A drive unit hangs on a locomotive axle, and a link on the chassis keeps it from turning. This part connects the link's bracket to the motor's round steel shell. Datum: the motor's axis.

- Shell: 108 mm outside diameter, mild steel. About 95 mm of its length is free for this part. It is bored after this part is fixed, so heat is allowed at this stage.
- Bracket: flat face 64.5 mm above the axis. Four M6 bolts, 105 mm apart across the motor and 60 mm along it, with a few millimetres of adjustment across. Nuts go underneath.
- Worst load: 375 N up or down, taken by the two bolts on one side, 52.5 mm from the axis. It reverses with the direction of travel.
- Outdoors, painted along with the shell.
- 40 units a year, one on each.

At 40 a year a press tool wouldn't pay, so this is one bent strip, laser-cut from 3 mm S235, which welds to the shell. Its middle is rolled to the 54 mm shell radius over 16° each side. From there the sheet dips into a bend, climbs a 30° ramp and levels out at 64.5 mm.

Thickness comes from bending at the saddle's edge. The lever is 52.5 − 14.9 = 37.6 mm and the strip is 78 mm long, so 375 × 37.6 / (78 × 3² / 6) makes about 120 MPa, against a yield of 235 MPa. In 2 mm sheet it would be 270 MPa and yield.

The saddle's top stays 7.5 mm below the bracket, so only the two flats touch it. Four slots of 8 × 18 mm give the M6 bolts 6 mm of adjustment each way. They end under 3 mm from a bend, which would distort them, so they are milled after bending.

CAD program (FreeCAD, mm):

```python
"""Foot."""

import math
import FreeCAD as App
import Part
from FreeCAD import Vector

SHELL_D = 108
FOOT_L = 78
FOOT_W = 131
FOOT_T = 3
FOOT_HEIGHT = 64.5
FOOT_BEND_R, SADDLE_ANGLE, SADDLE_FLAT, RAMP_ANGLE = 3, 16, 3.4, 30
SLOT_L, SLOT_W, SLOT_PITCH, FOOT_CORNER_R = 18, 8, (105, 60), 2


def polar(radius, angle):
    return Vector(radius * math.cos(math.radians(angle)), 0, radius * math.sin(math.radians(angle)))


def arc(centre, radius, start, end):
    return Part.Arc(*[centre + polar(radius, a) for a in (start, (start + end) / 2, end)]).toShape()


VALLEY = polar(SHELL_D / 2 + FOOT_T + FOOT_BEND_R, 90 - SADDLE_ANGLE) + polar(SADDLE_FLAT, -SADDLE_ANGLE)  # the bend's centre
RAMP_FOOT = VALLEY + polar(2 * FOOT_BEND_R + FOOT_T, RAMP_ANGLE - 90)
RAMP_L = (FOOT_HEIGHT - FOOT_T - FOOT_BEND_R - RAMP_FOOT.z) / math.sin(math.radians(RAMP_ANGLE))
CREST = RAMP_FOOT + polar(RAMP_L, RAMP_ANGLE)

sides = []
ends = []
for up in (0, FOOT_T):
    saddle_r = SHELL_D / 2 + up
    valley_r = FOOT_BEND_R + FOOT_T - up
    crest_r = FOOT_BEND_R + up
    flat_start = polar(saddle_r, 90 - SADDLE_ANGLE)
    ramp_start = VALLEY + polar(valley_r, RAMP_ANGLE - 90)
    crest_end = CREST + Vector(0, 0, crest_r)
    end = Vector(FOOT_W / 2, 0, crest_end.z)
    sides.append([
        arc(Vector(0, 0, 0), saddle_r, 90, 90 - SADDLE_ANGLE),
        Part.makeLine(flat_start, flat_start + polar(SADDLE_FLAT, -SADDLE_ANGLE)),
        arc(VALLEY, valley_r, -90 - SADDLE_ANGLE, RAMP_ANGLE - 90),
        Part.makeLine(ramp_start, ramp_start + polar(RAMP_L, RAMP_ANGLE)),
        arc(CREST, crest_r, 90 + RAMP_ANGLE, 90),
        Part.makeLine(crest_end, end),
    ])
    ends.append(end)
bottom, top = sides
end_line = Part.makeLine(*ends)
middle_line = Part.makeLine(Vector(0, 0, SHELL_D / 2 + FOOT_T), Vector(0, 0, SHELL_D / 2))

profile = Part.Face(Part.Wire(bottom + [end_line] + top[::-1] + [middle_line]))
half = profile.translated(Vector(0, -FOOT_L / 2, 0)).extrude(Vector(0, FOOT_L, 0))
foot = half.fuse(half.mirror(Vector(0, 0, 0), Vector(1, 0, 0))).removeSplitter()

corners = [
    e for e in foot.Edges
    if abs(abs(e.CenterOfMass.x) - FOOT_W / 2) < 0.001 and abs(e.Length - FOOT_T) < 0.001
]
foot = foot.makeFillet(FOOT_CORNER_R, corners)

r = SLOT_W / 2
s = SLOT_L / 2 - r
slot_wire = Part.Wire([
    Part.makeLine(Vector(-s, -r, 0), Vector(s, -r, 0)),
    Part.Arc(Vector(s, -r, 0), Vector(s + r, 0, 0), Vector(s, r, 0)).toShape(),
    Part.makeLine(Vector(s, r, 0), Vector(-s, r, 0)),
    Part.Arc(Vector(-s, r, 0), Vector(-s - r, 0, 0), Vector(-s, -r, 0)).toShape(),
])
slot = Part.Face(slot_wire).extrude(Vector(0, 0, 3 * FOOT_T))
slots = [
    slot.translated(Vector(x * SLOT_PITCH[0] / 2, y * SLOT_PITCH[1] / 2, FOOT_HEIGHT - 2 * FOOT_T))
    for x in (-1, 1)
    for y in (-1, 1)
]
foot = foot.cut(slots)

result = foot
Part.show(result)
```
